Needed: the driven gear on the tube that rolls a robot's forearm wrist. All positions are from the tube's rear end, forwards.

- The tube is hardened, Ø45 h6. A 5 × 5 × 18 key lies from 2 to 20 mm and stands 2 mm proud.
- The driving pinion has module 2, 30 teeth and 20° pressure angle. Its teeth reach from 1 mm behind the tube's end to 22 mm ahead of it, and its axis is 80 mm from the tube's.
- The pinion brings 16 N·m at the peak, in both directions.
- Another wheel turns 2 mm behind the tube's end. A fixed housing begins 37 mm ahead of it.
- The wheel must not wander along the tube. Nothing can be fitted to the tube's end, because other shafts come out of it.
- It runs in grease; 1,500 are made a year.

With 80 mm between axes and 30 teeth on the pinion, the wheel needs 50 teeth, on a 100 mm pitch circle. A 14 mm face is enough: the 533 N tooth force puts about 480 MPa on the flanks, and 42CrMo4 at 300 HB bears about 770.

The torque here is 16 × 50 / 30 = 27 N·m. It presses on the key with about 46 MPa.

A hub of Ø59 carries the wheel on to 24 mm, so that it covers the whole key. Spur teeth give no thrust, so one M5 set screw through the hub, a quarter turn from the keyway, is enough to keep the wheel in place. The hub lies well inside the tooth roots, clear of the hob.

The blank is turned from hardened and tempered bar, broached, ground in the bore and then hobbed. The teeth are cut last and true to the bore, and no quench follows.

The part in build123d (millimetres):

```python
"""J4 wheel."""

import math
from functools import cache
from typing import NamedTuple
from build123d import *

PX = (1, 0, 0)
PY = (0, 1, 0)
PZ = (0, 0, 1)
NZ = (0, 0, -1)
PITCH = {3: 0.5, 4: 0.7, 5: 0.8, 6: 1, 8: 1.25, 10: 1.5, 12: 1.75, 16: 2, 20: 2.5}
CLEARANCE = {3: 3.4, 4: 4.5, 5: 5.5, 6: 6.6, 8: 9, 10: 11, 12: 13.5, 16: 17.5, 20: 23}
CLINCH_SHANK = 8.7
PIN_PLAY = 0.1
DOWELS = {6: (16, 10), 8: (20, 12), 12: (32, 17)}  # ISO 8734: length, and how much of it is pressed in


class Holes(NamedTuple):
    """Like holes whose mouths lie at points on a face that looks along out."""
    out: tuple
    points: list
    size: float  # the screw's, or the reamer's
    depth: float
    kind: str  # clear, loose, blind, through (both tapped), port (M10 x 1), clinch (for a press nut), reamed, dowel (reamed, blind) or pin (a slip fit, blind)
    spot: tuple = ()  # spot face or counterbore over the mouth: diameter, height

    @property
    def pitch(self):
        return 1 if self.kind == "port" else PITCH[self.size]

    @property
    def d(self):
        return {"clear": CLEARANCE[self.size], "loose": self.size + 1.5, "clinch": CLINCH_SHANK, "pin": self.size + PIN_PLAY}.get(self.kind, self.size)

    @property
    def core(self):
        return round(self.size - self.pitch - 0.001 * (self.size == 12) + 0.001 * (self.size == 8), 1)

    @property
    def core_depth(self):
        return self.depth + 3 * self.pitch

    def under(self, depth, kind="blind", gasket=0):
        """The tapped holes that take the screws of these."""
        return Holes(self.out, [p - Vector(self.out) * (self.depth + gasket) for p in self.points], self.size, depth, kind)

    def pressed(self):
        """The holes across the joint that hold the dowels of these."""
        return Holes(tuple(-v for v in self.out), self.points, self.size, DOWELS[self.size][1], "dowel")

    def seats(self, frame=Location()):
        return [frame * stand(self.out, p) for p in self.points]

    def moved(self, frame):
        return self._replace(out=tuple(round(v, 9) for v in Plane(frame * stand(self.out)).z_dir), points=[(frame * Pos(p)).position for p in self.points])


class Turned(NamedTuple):
    """A round piece from z = 0 up: (diameter, end) steps outside and inside."""
    outside: tuple
    inside: tuple = ()


class Gear(NamedTuple):
    """A spur gear along z: teeth from 0 to face, hub on to length."""
    module: float
    teeth: int
    face: float
    hub: float
    length: float
    shaft: float
    key: float
    set_screw: bool = False

    @property
    def radius(self):
        return self.module * self.teeth / 2


def point(out, level, a=0, b=0):
    """The point at a level on the axis out, with the other two coordinates in order."""
    return Vector((level, a, b) if out[0] else (a, level, b) if out[1] else (a, b, level))


def on(out, level, spots):
    return out, [point(out, level, *s) for s in spots]


def polar(radius, angles, centre=(0, 0)):
    return [(centre[0] + radius * math.cos(math.radians(a)), centre[1] + radius * math.sin(math.radians(a))) for a in angles]


def evenly(count):
    return tuple((k + 0.5) * 360 / count for k in range(count))


def clusters(middles, spread):
    return tuple(m + s for m in middles for s in spread)


def stand(out, at=(0, 0, 0)):
    """The place that turns a piece's z along out."""
    return Plane(at, x_dir=PX if abs(out[0]) < 1e-6 else Vector(PZ).cross(Vector(out)), z_dir=out).location


BREAK = 0.5
HUB_PLAY = 0.02
J6_SHAFT_D, HUB_GRIP = 15, 0.03  # a hub for a 15 mm shaft is bored 0.03 under size, to grip it; this wheel's slides on
KEY_RISE = {5: 2, 6: 2.5, 8: 3, 10: 3}  # DIN 6885: a key of this width stands so far out of its shaft
KEY = 5
KEY_ROOM = 0.3
SET_SCREW = 5
J5_WHEEL, J4_WHEEL = (Gear(2, 50, 14, shaft + 14, 24, shaft, KEY, True) for shaft in (30, 45))
CROSS_GEAR = Gear(2, 42, 12, 25, 21, J6_SHAFT_D, KEY)
CARTRIDGE_CIRCLE = 58
ACCESS_HOLES = Holes(*on(NZ, 0, polar(CARTRIDGE_CIRCLE / 2, clusters(evenly(4), [360 / CROSS_GEAR.teeth]))), 8, CROSS_GEAR.face, "loose")  # for the cross gear only; this wheel has none


def outline(*corners):
    """A polygon; a third figure rounds its corner."""
    with BuildSketch() as sketch:
        clockwise = sum(a[0] * b[1] - a[1] * b[0] for a, b in zip(corners, (*corners[1:], corners[0]))) < 0
        Polygon(*[c[:2] for c in corners[::-1 if clockwise else 1]], align=None)
        for x, y, radius in (c for c in corners if len(c) > 2 and c[2]):
            fillet(sketch.vertices().sort_by_distance((x, y, 0))[0], radius)
    return sketch.face()


def four_corners(a0, b0, a1, b1, radius=0):
    return [(a0, b0, radius), (a1, b0, radius), (a1, b1, radius), (a0, b1, radius)]


def oblong(*sizes):
    return outline(*four_corners(*sizes))


def pad(shape, axis, start, end, edge=0, taper=0, both=False, mode=Mode.ADD):
    """Extrudes an outline between two levels; edge rounds the far end, or both."""
    plane = Plane.YZ.offset(start) if axis[0] else Plane.XZ.offset(-start) if axis[1] else Plane.XY.offset(start)
    way = point(axis, math.copysign(1, end - start))
    with BuildPart() as feature:
        section = plane * shape
        extrude(section if section.normal_at().dot(way) > 0 else -section, abs(end - start))
        if taper:
            draft([side for side in feature.faces() if abs(side.normal_at().dot(way)) < 0.5], Plane(plane.origin, z_dir=way), taper)
        if edge:
            ends = feature.faces().filter_by(Axis((0, 0, 0), way)).sort_by(Axis((0, 0, 0), way))
            fillet(ends[-1].edges() + (ends[0].edges() if both else []), edge)
    add(feature.part, mode=mode)


def spin(profile, place=Location(), mode=Mode.ADD):
    """Revolves (radius, height) corners about the z of a place."""
    add(place * Solid.revolve(Plane.XZ * outline(*profile), 360, Axis.Z), mode=mode)


def drill(*patterns):
    for h in patterns:
        r, rise = h.d / 2, h.spot[1] if h.spot else 0
        mouth = [(0, rise), (h.spot[0] / 2, rise), (h.spot[0] / 2, 0)] if h.spot else [(0, 0)]
        foot = {"blind": [(h.core / 2, -h.depth), (h.core / 2, -h.core_depth), (0, -h.core_depth - 0.3 * h.core)], "pin": [(0, -h.depth - 0.6 * r)],
                "dowel": [(r, -h.depth - 1), (0, -h.depth - 1 - 0.6 * r)]}.get(h.kind, [(0, -h.depth)])
        tool = Solid.revolve(Plane.XZ * outline(*mouth, (r, 0), (r, -h.depth), *foot), 360, Axis.Z)
        add([seat * tool for seat in h.seats()], mode=Mode.SUBTRACT)


def contour(steps, way):
    """The (radius, z) line of stepped diameters, with the edges broken; way is 1 outside and -1 inside."""
    line, start = [], 0
    for k, (d, end) in enumerate(steps):
        r = d / 2
        line += [(r - way * BREAK, start), (r, start + BREAK)] if k == 0 or way * (d - steps[k - 1][0]) > 2 * BREAK else [(r, start)]
        line += [(r, end - BREAK), (r - way * BREAK, end)] if k == len(steps) - 1 or way * (d - steps[k + 1][0]) > 2 * BREAK else [(r, end)]
        start = end
    return line


def turn(piece):
    spin(contour(piece.outside, 1) + (contour(piece.inside, -1)[::-1] or [(0, piece.outside[-1][1]), (0, 0)]))


BACKLASH = 0.1


def keyway(shaft, width, start, end):
    pad(oblong(0, -(width + HUB_PLAY) / 2, shaft / 2 + KEY_RISE[width] + KEY_ROOM, (width + HUB_PLAY) / 2), PZ, start, end, mode=Mode.SUBTRACT)


def tooth_gap(module, teeth):
    """The gap between two involute teeth of 20 degrees, about +x."""
    radius, pressure = module * teeth / 2, math.radians(20)
    base, root = radius * math.cos(pressure), radius - 1.25 * module
    start = max(base + 0.1 * module, radius - 0.85 * module)

    def flank(r):
        roll = math.acos(base / r)
        return polar(r, [math.degrees((math.pi * module / 2 + BACKLASH) / 2 / radius - math.tan(pressure) + pressure + math.tan(roll) - roll)])[0]

    side = [flank(start + (radius + 1.2 * module - start) * k / 5) for k in range(6)]
    foot = (root, 0.1 * module)
    with BuildSketch() as gap:
        with BuildLine():
            for way in (1, -1):
                curve = Spline([(x, way * y) for x, y in side])
                Bezier(curve @ 0, (root, way * (side[0][1] - 0.08 * module)), (foot[0], way * foot[1]))
            Line(foot, (foot[0], -foot[1]))
            Line(side[-1], (side[-1][0], -side[-1][1]))
        make_face()
    return gap.face()


def hub_bore(shaft):
    return shaft - HUB_GRIP if shaft == J6_SHAFT_D else shaft + HUB_PLAY


def gear_blank(g):
    return Turned(((2 * (g.radius + g.module), g.face), (g.hub, g.length)), ((hub_bore(g.shaft), g.length),))


def set_screw_hole(hub, shaft, z):
    return Holes(PY, [Vector(0, hub / 2, z)], SET_SCREW, (hub - shaft) / 2 + 1, "through")


def wheel_set_screw(g):
    return set_screw_hole(g.hub, g.shaft, (g.face + g.length) / 2)


def gear_holes(g):
    return [wheel_set_screw(g)] if g.set_screw else [ACCESS_HOLES] if g is CROSS_GEAR else []


@cache
def spur_gear(g):
    with BuildPart() as gear:
        turn(gear_blank(g))
        with PolarLocations(0, g.teeth, 180 / g.teeth):
            add(Solid.extrude(tooth_gap(g.module, g.teeth), (0, 0, g.face)), mode=Mode.SUBTRACT)
        keyway(g.shaft, g.key, 0, g.length)
        drill(*gear_holes(g))
    return gear.part


result = spur_gear(J4_WHEEL)
```
